The closed end of a wheel bearing's housing on a rail cart also limits how far the wheel can drift sideways. That cover is your part.

Measure z from the housing's joint face, inward. The housing has a 90 mm bore, a face 136 across, and four M8 threads, 18 deep, on a 112 circle; the screws are 25 long. The bearing's outer ring presents its face at z = 9, from about 79 to 90 diameter. It must have 0.5 of free movement before it meets the cover, with no shims at assembly. The shaft and the bearing's inner ring turn inside that diameter; the shaft ends at z = 8.5 and moves with the bearing.

When a flange rubs the rail, the bearing pushes outward with up to 4.4 kN. Grease must stay in and scale out. Quantity: 360 a year.

All its working faces are round and share one axis, so it is turned from a sawn disc of S235 and then drilled.

The flange is 132 across and 9 thick, just inside the housing's face. Screws of 25 then reach 16 into threads 18 deep. The spigot is 89.94 in diameter, which centres the cover with 0.06 of play.

The spigot's length does the setting: 8.5, against a bearing at 9, leaves the 0.5 float. A lathe holds that length easily, so no shim is needed.

Only the outer ring may touch. A 78 mm recess clears the turning parts and leaves a ring about 5 wide at its chamfered end. Its floor is at z = 1.5, at least 6.5 from the shaft's end. The 4.4 kN thrust puts 1.1 kN on each M8 screw, which is little. The plain flange sits on sealant, which keeps grease in and dirt out.

The part in build123d (millimetres):

```python
"""Blind cover."""

import math
from build123d import *

LAND_END = 64
LEAD_IN = 1
HOUSING_OUT = 96
BORE_D = 90
COVER_D = 132
COVER_T = 9
COVER_PCD = 112
COVER_SCREWS = 4
COVER_RECESS, COVER_FLOOR, SPIGOT_PLAY = 78, 1.5, 0.06
END_FLOAT = 0.5  # between each cover and its bearing: a wheel floats between its two covers, and nothing is set
CLEAR = {4: 4.5, 6: 6.6, 8: 9, 10: 11, 12: 13.5, 16: 17.5}  # clearance holes of ISO 273
BEARING_B = 23  # width
BEARING_AT = HOUSING_OUT - LAND_END - BEARING_B / 2  # its middle and the grease way, from the housing's cover face
SPIGOT_H = BEARING_AT - BEARING_B / 2 - END_FLOAT
COVER_HOLES = [(COVER_PCD / 2 * math.cos(a), COVER_PCD / 2 * math.sin(a)) for a in (math.radians(45 + 360 * k / COVER_SCREWS) for k in range(COVER_SCREWS))]
UP, DOWN = (Align.CENTER, Align.CENTER, Align.MIN), (Align.CENTER, Align.CENTER, Align.MAX)

with BuildPart() as cover:  # drawn as it sits in the housing, on flange sealant
    Cylinder(COVER_D / 2, COVER_T, align=DOWN)
    Cylinder((BORE_D - SPIGOT_PLAY) / 2, SPIGOT_H, align=UP)
    chamfer(cover.edges().group_by(Axis.Z)[0] + cover.edges().group_by(Axis.Z)[-1], LEAD_IN)
    with Locations((0, 0, COVER_FLOOR)):
        Cylinder(COVER_RECESS / 2, SPIGOT_H, align=UP, mode=Mode.SUBTRACT)
    with Locations(*COVER_HOLES):
        Hole(CLEAR[8] / 2)

result = cover.part
```
